At the top of each landing leg a fitting has to join the leg to the flat underside of a drone's hub. Take the origin where the leg's axis meets that underside. The leg is a carbon tube, 20 mm outside with a 1 mm wall, leaning 22.5° outboard, and its square-cut top end is 19 mm down the axis. The hub plate is 2 mm thick, with four 4.5 mm holes 9 mm inboard and outboard and 8.5 mm fore and aft of the origin. A screw head 5.5 mm across and 3 mm high sits 19.8 mm outboard and 13 mm to one side. A hard landing pushes up with 184 N and sideways with 126 N; in flight the leg pulls down with about 70 N. The fitting works outdoors, and 240 are made a year.

A landing pushes the leg into the socket and flight pulls it out, so the bore has a floor for the first and a clamp for the second. The part is milled from 6061 and anodised.

The foot is 30 × 26 mm and cut 22.5° off square to the bore. It clears the neighbouring screw head by about 0.8 mm, and a foot reaching 1 mm further outboard would touch it. Four blind M4 threads, 9.2 mm deep, take screws from inside the hub. Their drill holes stop about 4 mm short of the bore.

The bore is 20.1 mm and holds 30 mm of leg. A 24 mm collar leaves a wall of nearly 2 mm, thin enough to close on the tube. A lug on the outboard side is slit by a 63 mm saw and drawn together by one M4 screw. The leg can therefore be changed without disturbing the hub.

CAD program (build123d, mm):

```python
"""Leg socket. Origin: where the leg's axis meets the hub's underside. z runs up the leaning leg, not plumb; +x is outboard."""

from math import cos, radians, sin
from build123d import *

M4_CLEAR = 4.5
PITCH = {3: 0.5, 4: 0.7, 5: 0.8}
LEAD_IN = 0.5
CLAMP_PLAY = 0.1
SLIT = 1
SPLAY = 22.5
LEG_D = 20
BOSS_D, LUG_W, LUG_X, LUG_L, PINCH_X = 24, 12.8, 21.5, 12, 17
SAW_D, SAW_X = 63, 33                # the saw that slits the leg clamps, and where it stops
FITTING_W, GRIP_L = 26, 30
FOOT_L, FOOT_DROP, SOCKET_SHOULDER, SOCKET_FLOOR, SOCKET_THREAD = 30, 15, 17, 19, 9.2
SOCKET_HOLES = [(u, v) for u in (-9, 9) for v in (-8.5, 8.5)]
BASE = (Align.CENTER, Align.CENTER, Align.MIN)
HANG = (Align.CENTER, Align.CENTER, Align.MAX)


def pilot_depth(d, thread):
    """How deep the tap drill goes under a blind thread."""
    return thread + 3 * PITCH[d] + 0.5


def tapped(d, thread):
    """A blind tapped hole, down from the current locations."""
    Cylinder(d / 2, thread, align=HANG, mode=Mode.SUBTRACT)
    Cylinder((d - PITCH[d]) / 2, pilot_depth(d, thread), align=HANG, mode=Mode.SUBTRACT)


def rim(part, axis, at, radius):
    """The round edges of that radius that lie at that place along the axis."""
    edges = part.edges().filter_by(GeomType.CIRCLE).filter_by_position(axis, at - 0.01, at + 0.01)
    return [e for e in edges if abs(e.radius - radius) < 0.01]


def level(u, w):
    """A point given level and plumb, in the leaning leg's x and z."""
    a = radians(SPLAY)
    return u * cos(a) + w * sin(a), w * cos(a) - u * sin(a)


def leg_collar(z):
    with BuildSketch(Plane.XY.offset(z)) as s:
        Circle(BOSS_D / 2)
        Rectangle(LUG_X, LUG_W, align=(Align.MIN, Align.CENTER))
        fillet([v for v in s.vertices() if 0 < v.X < BOSS_D / 2], 5.5)
    return s.sketch


def pinch(z_screw, z_saw):
    """Saw cut and screw hole of a leg clamp."""
    with Locations(Pos(SAW_X, 0, z_saw) * Rot(90, 0, 0)):
        Cylinder(SAW_D / 2, SLIT, mode=Mode.SUBTRACT)
    with Locations(Pos(PINCH_X, 0, z_screw) * Rot(90, 0, 0)):
        Hole(M4_CLEAR / 2)


LEG_SEAT = LEG_D + CLAMP_PLAY
SOCKET_MOUTH = -SOCKET_FLOOR - GRIP_L
SOCKET_PINCH = SOCKET_MOUTH + LUG_L / 2

outer = level(FOOT_L / 2, 0)
with BuildPart() as p:
    with BuildSketch(Plane.XZ) as side:
        Polygon(level(-FOOT_L / 2, 0), level(-FOOT_L / 2, -FOOT_DROP), (-outer[0], -SOCKET_SHOULDER), (LUG_X, -SOCKET_SHOULDER), (outer[0], -SOCKET_SHOULDER + 6), outer, align=None)
        fillet(side.vertices().sort_by_distance((outer[0], -SOCKET_SHOULDER + 6))[0], 5.5)
    extrude(amount=FITTING_W / 2, both=True)
    extrude(leg_collar(SOCKET_MOUTH), -SOCKET_SHOULDER - SOCKET_MOUTH, dir=(0, 0, 1))
    with Locations((0, 0, SOCKET_MOUTH)):
        Cylinder(LEG_SEAT / 2, GRIP_L, align=BASE, mode=Mode.SUBTRACT)
    chamfer(rim(p.part, Axis.Z, SOCKET_MOUTH, LEG_SEAT / 2), LEAD_IN)
    pinch(SOCKET_PINCH, SOCKET_MOUTH + 4)
    with Locations(Rot(0, SPLAY, 0)), Locations(*SOCKET_HOLES):
        tapped(4, SOCKET_THREAD)

result = p.part
```
